A robot thumb swings on a ball-shaped dome of 18.5 mm radius, held between two arms of a yoke. Design the lower arm; 400 a year.

Datum is the dome's centre, z up the swing axis, y toward the yoke's hub. The hub offers a flat seat at z = -13, from y = 15.4 to 19.8, with M2 threads at x = ±3.3 and 2 mm dowels at x = ±7, all at y = 17.5. The dome's flat underside is at z = -12.2. It turns on a 17 x 23 x 4 ball bearing, whose inner ring is yours to carry from z = -12.2 to -8.2.

Inside the dome, a gear housing stands on your part at z = -7.3. It needs two M2 screws from below, at x = 2.5 and y = ±5.4, and two 2 mm dowels, at x = -2.5 and y = ±5.4, with all four then turned 18° about z, clockwise seen from above. It reacts with 1.93 N m about z. The thumb loads the bearing with about 75 N. From outside, the ball shape should continue.

One piece does three jobs: arm, bearing spigot and gear base. It is turned first for the spigot, then milled, in 7075 because small holes and dowels carry the loads.

The spigot is 16.98 mm in diameter, so the ring slides on and is held with retaining compound. Its 19 mm shoulder supports only the inner ring and keeps the dome 0.8 mm clear of the arm. The spigot's top, at z = -7.3, is the housing's seat.

The 1.93 N m passes through the housing's two dowels, 10.8 mm apart, with about 179 N on each. They are held fast in blind holes, so the screws needn't resist shear. Those screws' heads sink into the crown from below.

The arm is 3.2 mm thick and widens from 14 to 17.8 mm at the hub, to take the dowels at x = ±7. Its screws are countersunk. The crown follows the 18.5 mm sphere, with a shallow seam line across it.

The part in CadQuery (millimetres):

```python
"""Lower yoke cap."""

import cadquery as cq

SIDES = (1, -1)
SINK = {2: 4.5, 3: 6.7}  # countersinks for ISO 10642
PIN_FAST = 1.99
PIN_SLIP = 2.01
DOWEL_L = 6
SLIP = 0.02
DOME_R = 18.5
DOME_HALF = 12.2
CAP_FACE = 13
CAP_ARM = 16.2
CAP_SEAM_R = 0.5
CAP_SEAM_DEEP = 0.15
SWING_SKEW = -18  # degrees about z by which the gear housing is turned
SPIGOT_TOP = -7.3
DOME_BEARING = (17, 23, 4)
HUB_FRONT = 15.4
HUB_FLANGE = 19.8
CAP_SCREWS, CAP_DOWELS = ([(17.5, x * s) for s in SIDES] for x in (3.3, 7))  # (y, x)
SWING_SCREWS, SWING_DOWELS = ([(x, 5.4 * s) for s in SIDES] for x in (2.5, -2.5))  # the dowels take the gear housing's reaction into this part

SWING_SCREW_Z = -13.9
SPIGOT_R = (DOME_BEARING[0] - SLIP) / 2
SPIGOT_PROFILE = [(0, -CAP_FACE), (9.5, -CAP_FACE), (9.5, -DOME_HALF), (SPIGOT_R, -DOME_HALF), (SPIGOT_R, SPIGOT_TOP - 0.4), (SPIGOT_R - 0.4, SPIGOT_TOP), (0, SPIGOT_TOP)]

# The dome, with a seam groove across it
dome = (
    cq.Workplane("XZ")
    .sphere(DOME_R)
    .intersect(cq.Workplane("XY", origin=(0, 0, -20)).circle(20).extrude(20 - CAP_FACE))
)
seam = (
    cq.Workplane("XY")
    .moveTo(0, DOME_R + CAP_SEAM_R - CAP_SEAM_DEEP)
    .circle(CAP_SEAM_R)
    .revolve(360, (0, 0, 0), (1, 0, 0))
)

arm_side = [(7, 0), (7, 10.5), (8.9, HUB_FRONT), (8.9, HUB_FLANGE + 0.3)]
arm = (
    cq.Workplane("XY", origin=(0, 0, -CAP_ARM))
    .polyline(arm_side + [(-x, y) for x, y in arm_side[::-1]])
    .close()
    .extrude(CAP_ARM - CAP_FACE)
    .edges("|Z")
    .filter(lambda e: abs(e.Center().y - HUB_FRONT) < 0.01)
    .fillet(2)
    .edges("|Z and >Y")
    .fillet(1)
)

spigot = cq.Workplane("XZ").polyline(SPIGOT_PROFILE).close().revolve(360, (0, 0, 0), (0, 1, 0))

cap = dome.cut(seam).union(arm).union(spigot)

# Screws and dowels at the end of the arm, from below
arm_face = cq.Workplane("YX", origin=(0, 0, -CAP_ARM))
cap = cap.copyWorkplane(arm_face).pushPoints(CAP_SCREWS).cskHole(2.2, SINK[2], 90)
cap = cap.copyWorkplane(arm_face).pushPoints(CAP_DOWELS).hole(PIN_SLIP)

# Screws and blind dowel holes for the gear housing
below = cq.Workplane("XY", origin=(0, 0, -DOME_R)).pushPoints(SWING_SCREWS)
swing_holes = (
    below.circle(4.2 / 2)
    .extrude(DOME_R + SWING_SCREW_Z)
    .union(
        cq.Workplane("XY", origin=(0, 0, -DOME_R))
        .pushPoints(SWING_SCREWS)
        .circle(2.2 / 2)
        .extrude(DOME_R + SPIGOT_TOP)
    )
)
pin_r = PIN_FAST / 2
pin_end = SPIGOT_TOP - (DOWEL_L / 2 + 1)
dowel_hole = (
    cq.Workplane("XZ")
    .polyline([(0, SPIGOT_TOP), (pin_r, SPIGOT_TOP), (pin_r, pin_end), (0, pin_end - 0.36 * pin_r)])
    .close()
    .revolve(360, (0, 0, 0), (0, 1, 0))
)
for x, y in SWING_DOWELS:
    swing_holes = swing_holes.union(dowel_hole.translate((x, y, 0)))

result = cap.cut(swing_holes.rotate((0, 0, 0), (0, 0, 1), SWING_SKEW))
```
